- Drives the right side of a small lake buoy: 9 N ahead and 7 N astern at up to 4,200 rpm, with 0.06 N m.
- Seen from astern, it turns anticlockwise to push ahead.
- Runs in a Ø63 duct.
- Datum: front face of the motor's turning bell, on the shaft axis.
- Bell Ø28, reaching 26 mm aft of datum; a Ø8 pilot stands 3 mm forward. Two M3 threads on Ø17 take screws from the front, 10 mm long, with 4 to 5 mm in the bell.
- An inlet guard lies 18 mm ahead of datum.
- Fresh water with some grit and weed. 50 a year.

Blades like these, at 50 a year, are printed: sintered PA12, built along the shaft and tumbled smooth.

Three blades of 36 mm pitch sit on a Ø60 circle, 1.5 mm clear of the duct. At 4,200 rpm that pitch runs 70 × 0.036 = 2.5 m/s, ahead of any speed a buoy makes. The blades are left-handed for the stated rotation. Both edges are rounded and the sections have no camber, so they also work astern.

Thickness falls from about 2.6 mm at the hub to 1.5 at the tip. Each blade carries only 3 N, so the root is sized for grit and handling.

The hub is a Ø33 sleeve over the bell, with a 2.25 mm wall, closed by a round nose that ends 3 mm short of the guard's plane. The Ø8 pilot centres it and two screws drive it. Their heads sit on 6 mm of nylon, which leaves 4 mm in the bell.

CAD program (CadQuery, mm):

```python
"""Right propeller. z runs aft along the shaft from the guard's plane; the datum, the front face of the bell, is at z = 18."""

import math
import cadquery as cq

PLAY = 0.5
PROP_R, PROP_PITCH, BLADES, BLADE_AT, PROP_HUB_R = 30, 36, 3, 22, 16.5
BLADE_SECTIONS = ((13, 18, 3), (19, 22, 2.3), (25, 22, 1.8), (31, 17, 1.5))  # radius, chord, thickness
BELL_AT = 18
BELL_R = 14
BELL_END = 44
BELL_PILOT = (8, 3)
PROP_SCREW_R = 8.5
SCREW_SEAT = 6
CLEAR = {2: 2.4, 3: 3.4, 4: 4.5, 5: 5.5}

hand = -1

sections = [
    cq.Workplane("YZ", origin=(r, 0, BLADE_AT))
    .slot2D(chord, thickness, hand * math.degrees(math.atan(PROP_PITCH / (2 * math.pi * r))))
    .val()
    for r, chord, thickness in BLADE_SECTIONS
]
blade = cq.Workplane(obj=cq.Solid.makeLoft(sections)).intersect(
    cq.Workplane("XY").circle(PROP_R).extrude(BELL_END)
)

# Hub with its round nose
part = (
    cq.Workplane("XZ")
    .moveTo(0, 3)
    .ellipseArc(PROP_HUB_R, BELL_AT - 4 - 3, 270, 360)
    .lineTo(PROP_HUB_R, BELL_END - 2)
    .lineTo(0, BELL_END - 2)
    .close()
    .revolve(360, (0, 0, 0), (0, 1, 0))
)
for k in range(BLADES):
    part = part.union(blade.rotate((0, 0, 0), (0, 0, 1), 360 * k / BLADES))

# Room for the bell and its pilot
pilot_r, bell_r, floor = (BELL_PILOT[0] + PLAY) / 2, BELL_R + PLAY / 2, BELL_AT - BELL_PILOT[1] - 0.5
part = part.cut(
    cq.Workplane("XZ")
    .polyline([
        (0, floor),
        (pilot_r, floor),
        (pilot_r, BELL_AT),
        (bell_r, BELL_AT),
        (bell_r, BELL_END - 3),
        (bell_r + 1.2, BELL_END),
        (0, BELL_END),
    ])
    .close()
    .revolve(360, (0, 0, 0), (0, 1, 0))
)

# Screw holes, and the wells for their heads
part = part.cut(
    cq.Workplane("XY", origin=(0, 0, BELL_AT))
    .polarArray(PROP_SCREW_R, 0, 360, 2)
    .circle(CLEAR[3] / 2)
    .extrude(-SCREW_SEAT)
)
part = part.cut(
    cq.Workplane("XY", origin=(0, 0, BELL_AT - SCREW_SEAT))
    .polarArray(PROP_SCREW_R, 0, 360, 2)
    .circle(3.2)
    .extrude(-BELL_AT)
)

result = part
```
